- Identifies one section of leak sensing cable on the floor of a data hall.
- Fits on a round cable, 6.0 mm over four helical ridges, whose grooves must stay open elsewhere.
- Sits just behind the boot of one end connector. It may cover at most 20 mm of cable, since covered cable senses poorly.
- Gives at least 12 × 40 mm for print on each of two sides, readable without lifting the cable.
- Goes on after the connectors, so it cannot be threaded over an end.
- Sees no load but handling; −20 to 75 °C, with occasional water.
- 20,000 a year.

Because both connectors are already on, the label has to wrap round the cable from the side. A plain strip of adhesive PET film, 0.1 mm thick, does that and needs only a steel-rule die.

The strip is 14 mm wide, which covers little of the cable, and about 116 mm long. Its middle goes 295° round the 6 mm ridges. The two halves then meet and stick to each other, face to face, out to 51 mm from the cable's axis. That leaves about 47 mm of doubled film to print on, on both sides.

Where the second half leaves the cable it turns back through a radius of 0.94 mm, so the film is not creased there.

CAD program (CadQuery, mm):

```python
"""Flag."""

import math

import cadquery as cq

CABLE_D = 6
FLAG_W = 14
FLAG_L = 51
FLAG_T, FLAG_WRAP, FLAG_FLAT, FLAG_R = 0.1, 295, 0.3, 0.94  # it goes round the cable and its halves stick to each other

r = (CABLE_D + FLAG_T) / 2
t = FLAG_T / 2
wrap_end = 90 + FLAG_WRAP
neck_start = wrap_end - 180
neck_mid = (neck_start + 90) / 2


def polar(radius, angle, center=(0, 0)):
    a = math.radians(angle)
    return (center[0] + radius * math.cos(a), center[1] + radius * math.sin(a))


neck = polar(FLAG_FLAT, wrap_end + 90, polar(r + FLAG_R, wrap_end))  # centre of the neck's arc

result = (
    cq.Workplane("XY")
    # outer side, round the cable and back to the tip
    .moveTo(FLAG_L, r + t)
    .lineTo(0, r + t)
    .threePointArc(polar(r + t, 90 + FLAG_WRAP / 2), polar(r + t, wrap_end))
    .lineTo(*polar(FLAG_R - t, neck_start, neck))
    .threePointArc(polar(FLAG_R - t, neck_mid, neck), polar(FLAG_R - t, 90, neck))
    .lineTo(FLAG_L, neck[1] + FLAG_R - t)
    # inner side, the same way back
    .lineTo(FLAG_L, neck[1] + FLAG_R + t)
    .lineTo(*polar(FLAG_R + t, 90, neck))
    .threePointArc(polar(FLAG_R + t, neck_mid, neck), polar(FLAG_R + t, neck_start, neck))
    .lineTo(*polar(r - t, wrap_end))
    .threePointArc(polar(r - t, 90 + FLAG_WRAP / 2), (0, r - t))
    .lineTo(FLAG_L, r - t)
    .close()
    .extrude(FLAG_W / 2, both=True)
)
```
